Glass spheres on a deep-sea lander ride inside protective covers, two halves to a sphere. This half guards the underside of the transponder's sphere. The product's seven other halves fit equal spheres, 48 a year in all; 6 are of this kind.

Datum: sphere centre, joint plane z = 0, pole along z.

- Sphere: 330 across. Four pads, 70 x 44 and 20 thick when free, sit at 36° elevation at 0, 90, 180 and 270°, squeezed to about 16.
- Opposite half: eight M8 bolts on a 430 circle, 30° either side of the x and y axes.
- Frame plate under the flange: a 388 mm opening, M8 bolts at (±170, ±170), and 19 mm holes that clear the heads of the eight bolts on the 430 circle.
- The next sphere's cover begins at y = −218.
- Room: 230 along the pole.
- It must flood and drain at once, float or nearly so, take knocks, and let the sphere stand on its pole.

Tough, lighter than water and 48 domes a year: that means vacuum-formed HDPE on one shared tool, with a router cutting what differs.

The dome is 185 in radius with a 4 mm wall, which leaves 16 mm round the glass for the squeezed pads. Four arched grooves, 3.5 deep, frame the panels over the pads and stiffen them. The crown rises to 191 as a ring with four horns, so the hat stands without rolling and the glass stays 26 mm off the floor. The crown's sides have 25° of draft and the root 20°, so the sheet releases.

The flange is a bowed square, 452 across, cut straight at y = −217 to stay a millimetre clear of its neighbour. Bolt holes are 9 mm: four at the corners and eleven on the circle, eight of them used here. Five 28 mm vents, at the pole and near the flange on each side, flood it and drain all but the crown. Hung pole down, the hollow ring and horns lie about 9 mm below the lip that leads to the pole vent, and would keep some 40 ml of water, so each horn has an 8 mm drain hole through its top, 55 from the pole's axis.

The model, in build123d:

```python
"""Back hat. Drawn pole up; in the frame it is turned over about y and hangs pole down, with the frame plate against the flange's z = 4 face."""

from functools import cache
from math import acos, cos, degrees, hypot, radians, sin, sqrt, tan
from build123d import *

FRAME_W = 470
HOLE = {3: 3.4, 4: 4.5, 5: 5.5, 6: 6.6, 8: 9, 12: 13.5}
HAT_R, HAT_T = 185, 4
ROOT_R, ROOT_DRAFT, ROOT_BLEND = 188, 20, 5
CROWN_Z, CROWN_BASE, CROWN_DRAFT, CROWN_R, HORN_REACH, HORN_W, HORN_BLEND = 191, 155, 25, 48, 74, 14, 24
DISH_R, DISH_SLOPE, CROWN_EDGE = 39, 40, 7
GROOVE_R, GROOVE_DEPTH, ARCH_EL, ARCH_SIZE, ARCH_TURN = 10, 3.5, 39, 28, 69
FLANGE_R, FLANGE_CORNER, FLANGE_BLEND = 226, 259, 45
BOLT_R = 215
CORNER_BOLT = 170
EAR_R, EAR_TIP, EAR_HOLE_R, EAR_HOLE_D, EAR_AZ = 290, 22, 270, (16, HOLE[8]), (-135, -45)
VENT_D, VENT_EL = 28, 16
DRAIN_D, DRAIN_R = 8, 55  # through the top of each horn, as the hollow crown hangs lower than the way to the pole vent
PEEP, PEEP_EL, BEACON_PEEP_EL = (48, 52, 3.5), 15, 34  # the corners keep the cutter's radius
LENS_W, LENS_TOP, LENS_BOTTOM, LENS_TIP, LENS_EL = 134, 26, -35, -14, 56
OUTLOOK, OUTLOOK_EL = (100, 140, 20), 80  # window for camera and lamp, between the horns that guard the glass
SPHERE_Y = (-480, 5, 440)
FLANGE_TRIM = (SPHERE_Y[2] - SPHERE_Y[1]) / 2 - 0.5  # where the lamp and transponder flanges meet
LINK_RISE = 48
LINK_TIP_D = 54
LINK_GRIP = 1
DOWN = (Align.CENTER, Align.CENTER, Align.MAX)
CUT = Mode.SUBTRACT


def polar(r, az, el=0):
    return Vector(r * cos(radians(el)) * cos(radians(az)), r * cos(radians(el)) * sin(radians(az)), r * sin(radians(el)))


def radial(az, el, r=0):
    """A place on a sphere's radius: z points outward, y toward the upper pole."""
    return Location(Plane(polar(r, az, el), x_dir=polar(1, az + 90), z_dir=polar(1, az, el)))


CORNER_BOLTS = [Vector(x * CORNER_BOLT, y * CORNER_BOLT) for x in (-1, 1) for y in (-1, 1)]


def crown_outline(grow):
    with BuildSketch() as s:
        Circle(CROWN_R + grow)
        for turn in (0, 90):
            SlotOverall(2 * (HORN_REACH + grow), HORN_W + 2 * grow, rotation=turn)
        fillet(s.vertices().filter_by(lambda v: abs(hypot(v.X, v.Y) - CROWN_R - grow) < 0.01), HORN_BLEND - grow)
    return s.sketch.rotate(Axis.Z, 45)


def crown(inset):
    """The ring and four horns on which a hat stands."""
    top, grow = CROWN_Z - inset, -inset * tan(radians(90 - CROWN_DRAFT) / 2)
    dish, deep = DISH_R + inset * tan(radians(DISH_SLOPE) / 2), 20
    with BuildPart() as p:
        flare = (top - CROWN_BASE) * tan(radians(CROWN_DRAFT))
        loft([Pos(0, 0, top) * crown_outline(grow), Pos(0, 0, CROWN_BASE) * crown_outline(grow + flare)], ruled=True)
        with Locations((0, 0, top)):
            Cone(dish - deep / tan(radians(DISH_SLOPE)), dish, deep, align=DOWN, mode=CUT)
        fillet(p.edges().group_by(Axis.Z)[-1], CROWN_EDGE - inset)
    return p.part


def arch_groove(inset):
    """The stiffening bead round one of the dome's four panels."""
    hub, apex = polar(1, 0, ARCH_EL), polar(HAT_R + GROOVE_R - GROOVE_DEPTH, 0, ARCH_EL + ARCH_SIZE)
    knees = {side: apex.rotate(Axis((0, 0, 0), hub), side * ARCH_TURN) for side in (-1, 1)}
    with BuildPart() as p:
        with BuildLine() as arch:
            ThreePointArc(knees[-1], apex, knees[1])
            for side, knee in knees.items():
                leg = Axis((0, 0, 0), knee.cross(hub.cross(knee) * side))
                ThreePointArc(knee, knee.rotate(leg, 25), knee.rotate(leg, 50))
        path = Wire(arch.edges())
        with BuildSketch(Plane(path @ 0, x_dir=path @ 0, z_dir=path % 0)):
            Circle(GROOVE_R + inset)
        sweep(path=path)
    return p.part


@cache
def hat_form(inset):
    """The solid under the hat's outer face (inset 0), or under its inner face: the forming tool."""
    r, floor = HAT_R - inset, HAT_T - inset
    groove, top = arch_groove(inset), crown(inset)
    on_dome = lambda e: abs((e @ 0.5).length - r) < 0.01
    with BuildPart() as p:
        Sphere(r, arc_size1=0, align=None, rotation=(0, 0, 45))
        with PolarLocations(0, 4):
            add(groove, mode=CUT)
        fillet([e for e in p.edges().filter_by(on_dome) if (e @ 0.5).Z > 1 and abs(abs((e @ 0.3).X) - abs((e @ 0.3).Y)) > 0.01], HAT_T + 2 - inset)
        add(top)
        fillet([e for e in p.edges(Select.NEW).filter_by(on_dome) if hypot((e @ 0.5).X, (e @ 0.5).Y) > DISH_R], 3)
        foot, rim, rise = ROOT_R - inset * tan(radians(90 - ROOT_DRAFT) / 2), EAR_R + 10 + inset, 30
        with BuildSketch(Plane.XZ) as root:
            Polygon((0, floor - 9), (rim, floor - 9), (rim, floor), (foot, floor), (foot - rise * tan(radians(ROOT_DRAFT)), floor + rise), (0, floor + rise), align=None)
            fillet(root.vertices().sort_by_distance((foot, floor))[0], ROOT_BLEND + inset)
        revolve(axis=Axis.Z)
    return p.part


@cache
def hat_shell():
    with BuildPart() as p:
        add(hat_form(0))
        add(hat_form(HAT_T), mode=CUT)
    return p.part


def square_flange(trim=0):
    """Four bowed sides; trim is the side, +1 or -1 in y, that is cut straight."""
    corner = (FLANGE_CORNER - FLANGE_BLEND) / sqrt(2)
    bow = (corner**2 + (FLANGE_R - corner) ** 2 - FLANGE_BLEND**2) / (2 * (FLANGE_R - corner - FLANGE_BLEND))
    with BuildSketch() as s:
        for az in range(0, 360, 90):
            with Locations(polar(FLANGE_R - bow, az)):
                Circle(bow, mode=Mode.INTERSECT if az else Mode.ADD)
        fillet(s.vertices().filter_by(lambda v: abs(abs(v.X) - abs(v.Y)) < 1), FLANGE_BLEND)
        if trim:
            with Locations((0, trim * (FLANGE_TRIM + 10))):
                Rectangle(FRAME_W, 20, mode=CUT)
    return s.sketch


def eared_flange():
    """Round, with one ear for the tether and one for the marker rod."""
    lean = degrees(acos((FLANGE_R - EAR_TIP) / (EAR_R - EAR_TIP)))
    with BuildSketch() as s:
        with BuildLine():
            for az, following in zip(EAR_AZ, (EAR_AZ[1], EAR_AZ[0] + 360)):
                hub = polar(EAR_R - EAR_TIP, az)
                CenterArc(hub, EAR_TIP, az - lean, 2 * lean)
                for side in (-lean, lean):
                    Line(hub + polar(EAR_TIP, az + side), polar(FLANGE_R, az + side))
                CenterArc((0, 0), FLANGE_R, az + lean, following - az - 2 * lean)
        make_face()
    return s.sketch


def opening(kind):
    """A window in a hat, seen along the way it is cut."""
    with BuildSketch() as s:
        if kind == "vent":
            Circle(VENT_D / 2)
        elif kind == "outlook":
            RectangleRounded(*OUTLOOK)
        elif kind == "link":
            with Locations((0, LINK_RISE)):
                Circle((LINK_TIP_D - LINK_GRIP) / 2)
        elif kind == "peep":
            RectangleRounded(*PEEP)
        else:
            tips = (-LENS_W / 2, LENS_TIP), (LENS_W / 2, LENS_TIP)
            with BuildLine():
                ThreePointArc(tips[0], (0, LENS_TOP), tips[1])
                ThreePointArc(tips[1], (0, LENS_BOTTOM), tips[0])
            make_face()
            fillet(s.vertices(), 10)
    return s.sketch


def vents(*sides):
    return [("vent", 0, 90), *(("vent", az, VENT_EL) for az in sides)]


HATS = {  # the trimmed side, and each window with its azimuth and elevation
    "camera": (0, [*vents(180), ("peep", 270, PEEP_EL), ("link", 90, 0)]),
    "lamp": (1, [*vents(0, 90, 180), ("link", 270, 0)]),
    "transponder": (-1, [*vents(0, 90, 180, 270), *(("lens", az, LENS_EL) for az in (0, 90, 180))]),
    "window": (1, [("outlook", 270, OUTLOOK_EL)]),
    "back": (-1, vents(0, 90, 180, 270)),
    "beacon": (0, [*vents(0, 180, 270), ("peep", 90, BEACON_PEEP_EL)]),
    "keel": (0, vents(0, 90, 180, 270)),
}
EARED = {"beacon": 1, "keel": -1}  # the keel hat lies upside down, so its ears change places


def hat_outline(kind):
    return eared_flange() if kind in EARED else square_flange(HATS[kind][0])


def hat_holes(kind):
    ring = [(polar(BOLT_R, az), HOLE[8]) for az in range(0, 360, 30) if HATS[kind][0] * sin(radians(az)) < 0.99]
    if kind in EARED:
        return ring + [(polar(EAR_HOLE_R, az), d) for az, d in zip(EAR_AZ, EAR_HOLE_D[:: EARED[kind]])]
    return ring + [(at, HOLE[8]) for at in CORNER_BOLTS]


kind = "back"

shell, outline = hat_shell(), hat_outline(kind)
windows = [radial(az, el, HAT_R - 80) * opening(name) for name, az, el in HATS[kind][1]]
with BuildPart() as p:
    extrude(outline, HAT_R + 20, both=True)
    add(shell, mode=Mode.INTERSECT)
    with BuildSketch():
        for at, d in hat_holes(kind):
            with Locations(at):
                Circle(d / 2)
    extrude(amount=2 * HAT_T, both=True, mode=CUT)
    with BuildSketch(Plane.XY.offset(CROWN_Z)):
        with PolarLocations(DRAIN_R, 4, start_angle=45):
            Circle(DRAIN_D / 2)
    extrude(amount=2 * HAT_T, both=True, mode=CUT)
    for window in windows:
        extrude(window, 100, mode=CUT)

result = p.part
```
